- The middle one of three gears stacked on nested shafts at a robot's elbow; it drives the wrist's bend axis.
- Shaft: 35 mm across. From its end face as datum, a 4 x 4 x 12 key is centred at 7.8 mm and stands 1.5 mm proud; a circlip's near face is at 14 mm.
- Driving pinion: 52 teeth, module 2, 20 degrees, face 0 to 14 mm, centre distance 108 mm, mesh backlash 0.08 mm.
- The next gears in the stack begin at -4 and 18 mm, and turn at other speeds.
- Housing wall at 61 mm radius.
- 31 N m peak, reversing, at up to 2,870 rpm, in grease.
- Make 1,000 a year.

Space along the shaft decides this gear. The neighbours leave 22 mm, so it is a flat disc 14 mm thick with no hub, level with the pinion's face and 4 mm clear on each side.

108 mm at module 2 is 108 teeth for the pair, which leaves 56 here and a tip circle of 116 mm. The peak load is 31 / 0.056 = 550 N, or about 48 MPa at the tooth roots, so the narrow face is enough.

Without a hub the grip on the shaft is short. The bore is therefore 34.94 mm, a firm press fit, and the keyway backs it up when torque reverses. The circlip sets its depth. At 16.8 m/s on the pitch line the flanks need to be hard and true: hobbed 16MnCr5, case-hardened, then ground.

The part in CadQuery (millimetres):

```python
"""Bend wheel. The shaft's end face, from which the brief measures, lies at z = 14 here; z runs on toward the circlip."""

import math
import cadquery as cq

LEAD_IN = 0.5


def polar(r, angle):
    return r * math.cos(math.radians(angle)), r * math.sin(math.radians(angle))


KEY_WIDTH, KEY_HEIGHT, KEY_SUNK = 4, 4, 2.5
BACKLASH = 0.02  # of the module, off each gear's teeth: the flanks are ground after hardening, to ISO 1328 grade 5


def tooth_ring(module, teeth, z0, z1):
    """What the hob takes from a blank: all that lies outside 20 degree involute teeth."""
    pitch = module * teeth / 2
    base, root, tip = pitch * math.cos(math.radians(20)), pitch - 1.25 * module, pitch + 1.1 * module

    def involute(r):
        angle = math.acos(base / r)
        return math.tan(angle) - angle

    def flank(r, k, side):
        half = (math.pi / 2 - BACKLASH) / teeth + involute(pitch) - involute(r)
        return polar(r, 360 * k / teeth + side * math.degrees(half))

    middle = (root + tip) / 2
    ring = cq.Workplane("XY", origin=(0, 0, z0)).circle(tip + module).moveTo(*flank(root, 0, -1))
    for k in range(teeth):
        if k > 0:
            ring = ring.lineTo(*flank(root, k, -1))
        ring = (
            ring.threePointArc(flank(middle, k, -1), flank(tip, k, -1))
            .lineTo(*flank(tip, k, 1))
            .threePointArc(flank(middle, k, 1), flank(root, k, 1))
        )
    return ring.close().extrude(z1 - z0)


MODULE = 2
WHEEL_TEETH = 56
Z0, Z1 = 14, 28
OUTSIDE, BORE = 116, 34.94

blank = (
    cq.Workplane("XY", origin=(0, 0, Z0))
    .circle(OUTSIDE / 2)
    .circle(BORE / 2)
    .extrude(Z1 - Z0)
    .edges("%CIRCLE")
    .chamfer(LEAD_IN)
)

keyway_reach = BORE / 2 + KEY_HEIGHT - KEY_SUNK + 0.3
keyway = cq.Workplane("XY", origin=(0, 0, Z0)).box(
    keyway_reach, KEY_WIDTH, Z1 - Z0, centered=(False, True, False)
)

result = blank.cut(keyway).cut(tooth_ring(MODULE, WHEEL_TEETH, Z0, Z1))
```
